At the mouth of a clinic's footbridge, this post holds up the end of a handrail and one end of a barrier chain. It stands on a welded 10 mm foot plate, 60 mm wide. Above the underside of that plate, the handrail's 48.3 mm tube crosses with its centre at 1035 mm, a 26.9 mm knee rail meets the post at 495 mm, and an M8 eye bolt for the chain goes in at 930 mm, facing the entry. Someone may push the handrail sideways with 1 kN, and the post must take that alone. All joints to the rails are welded; ten posts a year.

The push makes 1 kN x 1025 mm = 1.03 kN m just above the foot plate. The post should stay slim enough to sit on a 60 mm plate with room for its weld, so I use 38 mm tube with a thick 5 mm wall. Its section modulus is 3800 mm³ and the stress 270 MPa. S235 would yield; S355 holds with a margin of 1.3.

The tube is sawn to 1015 mm, which ends 10 mm below the handrail's centre. A hole saw of 48.6 mm notches the top, so the rail lies in a saddle and the weld runs along both sides. The knee rail needs nothing here, as its own end can be shaped to the post.

For the chain, an M8 thread is tapped straight through the wall at 920 mm from the tube's foot. The 5 mm wall gives four turns, enough for a plastic chain. The post is powder coated once the handrail is welded.

CAD program (build123d, mm):

```python
"""Entry post. z = 0 is the tube's foot, on top of the 10 mm foot plate; the entry lies towards -y."""

from collections import namedtuple
from functools import cache
from build123d import *

Tube = namedtuple("Tube", "d wall")
Drilled = namedtuple("Drilled", "at along d depth tap tap_depth pitch sink reamed", defaults=(0, 0, 0, 0, False))
Y = Vector(0, 1, 0)
PITCH = {3: 0.5, 4: 0.7, 5: 0.8, 6: 1, 8: 1.25, 10: 1.5, 12: 1.75, 16: 2, 20: 2.5}
TAP_DRILL = {3: 2.5, 4: 3.3, 5: 4.2, 6: 5, 8: 6.8, 10: 8.5, 12: 10.2, 16: 14}
COPE = 0.3
HAND_Z = 1035
CHAIN_EYE_Z = 930
TOP_RAIL = Tube(48.3, 3.2)
POST = Tube(38, 5)
FOOT = (140, 60, 10)


def frame(at, z, x=None):
    return Plane(at, x_dir=x, z_dir=z).location


def plain(at, along, d, depth, sink=0):
    return Drilled(Vector(at), Vector(along), d, depth, sink=sink)


def tapped(at, along, m, deep):
    """A blind thread, drilled three pitches deeper."""
    return Drilled(Vector(at), Vector(along), TAP_DRILL[m], deep + 3 * PITCH[m], m, deep, PITCH[m])


def tapped_through(at, along, m, thick):
    return tapped(at, along, m, thick + 2 * PITCH[m])


def cope(at, along, d, reach=60):
    """The hole saw's cut that seats a tube's end on another tube."""
    return plain(Vector(at) - Vector(along) * reach, along, d + COPE, 2 * reach + 0.3 * d)


@cache
def drill_body(d, depth, tap, tap_depth, pitch, sink):
    mouth, point = (tap or d) / 2, 0.3 * d
    side = [(sink / 2, 0), (mouth, sink / 2 - mouth)] if sink else [(mouth, 0)]
    side += [(mouth, tap_depth), (d / 2, tap_depth)] if tap else []
    outline = [(0, 0), *side, (d / 2, depth), (0, depth + point)]
    return Solid.revolve(Face(Wire.make_polygon([(r, 0, z) for r, z in outline])), 360, Axis.Z)


def drill(holes):
    """Cuts a table of holes in the piece that is being built."""
    if holes:
        add([drill_body(*h[2:8]).moved(frame(h.at, h.along) * Rot(0, 0, 40)) for h in holes], mode=Mode.SUBTRACT)


def tube_section(tube):
    with BuildSketch() as section:
        Circle(tube.d / 2)
        if tube.wall:
            Circle(tube.d / 2 - tube.wall, mode=Mode.SUBTRACT)
    return section.sketch


POST_SHORT = 10  # posts and knee rails are sawn short of the centre line that they meet
HAND_POST_L = HAND_Z - FOOT[2] - POST_SHORT
HAND_POST_HOLES = [cope((0, 0, HAND_POST_L + POST_SHORT), Y, TOP_RAIL.d, 30)]
ENTRY_POST_HOLES = HAND_POST_HOLES + [tapped_through((0, -POST.d / 2, CHAIN_EYE_Z - FOOT[2]), Y, 8, POST.wall + 1)]
tube = POST
length = HAND_POST_L
holes = ENTRY_POST_HOLES

section = tube_section(tube)
with BuildPart() as part:
    extrude(section, length)
    drill(holes)

result = part.part
```
